The cover of a rope descender is locked shut by a sprung button that stands in a hole of the cover. A thumb presses it to open the cover. Design the button; heights are from the face of the axle that houses it, positive outwards.

- Axle bores: 12.0 mm down to −7, 8.5 mm to −12.5, 5.0 mm to −17, then 7.5 mm, open from behind.
- Spring: 8 mm across, standing on the step at −12.5, with its top at −3 when the cover is locked. It pushes with 6 N there and 19 N after 4 mm.
- Cover: 12.3 mm hole, inner face at 0.5, outer face at about 3.1.
- Pressed, the button must be clear of the cover. On closing, a 20° ramp under the cover slides over it and pushes it down.
- It must not come out when the cover is open, and must be removable for cleaning.
- Rain, grit and gloves. 4,000 a year.

The axle gives a stepped bore, so the button is a head on a stem, turned from 303 stainless, which cuts easily and resists rust.

The head is 11.9 mm across and 7 mm long, from −3 to 4 mm. Locked, it fills the cover's full thickness and stands 0.9 mm out for the thumb. Pressed 4 mm, its underside meets the step at −7 and its top is level with the axle, 0.5 mm below the cover. The top edge is bevelled over 0.6 mm, where the closing ramp meets it.

The 4.8 mm stem runs through the spring and is guided in the 5 mm bore, so a push off centre doesn't tip the head much. It ends at −17, level with the step, and is tapped M3, 6 mm deep. A screw and washer fitted from behind then stop the button against that step, and come out again for cleaning. The screw is set with thread lock, renewed after each cleaning: if it worked loose, the spring would throw the button out and the cover would no longer be locked.

The part in CadQuery (millimetres):

```python
"""Button. The face of the axle is at z = 38, and z points outwards."""

import cadquery as cq

BUTTON_D = 12
BUTTON_TOP = 42
BUTTON_UNDER = 35
STEM_D = 5
STEM_END = 21
BUTTON_THREAD = (3, 6)


result = (
    cq.Workplane("XY", origin=(0, 0, BUTTON_UNDER))
    .circle((BUTTON_D - 0.1) / 2)
    .extrude(BUTTON_TOP - BUTTON_UNDER)
    .faces(">Z")
    .edges()
    .chamfer(0.6)
    .faces("<Z")
    .workplane()
    .circle((STEM_D - 0.2) / 2)
    .extrude(BUTTON_UNDER - STEM_END)
    .faces("<Z")
    .workplane()
    .hole(*BUTTON_THREAD)
)
```
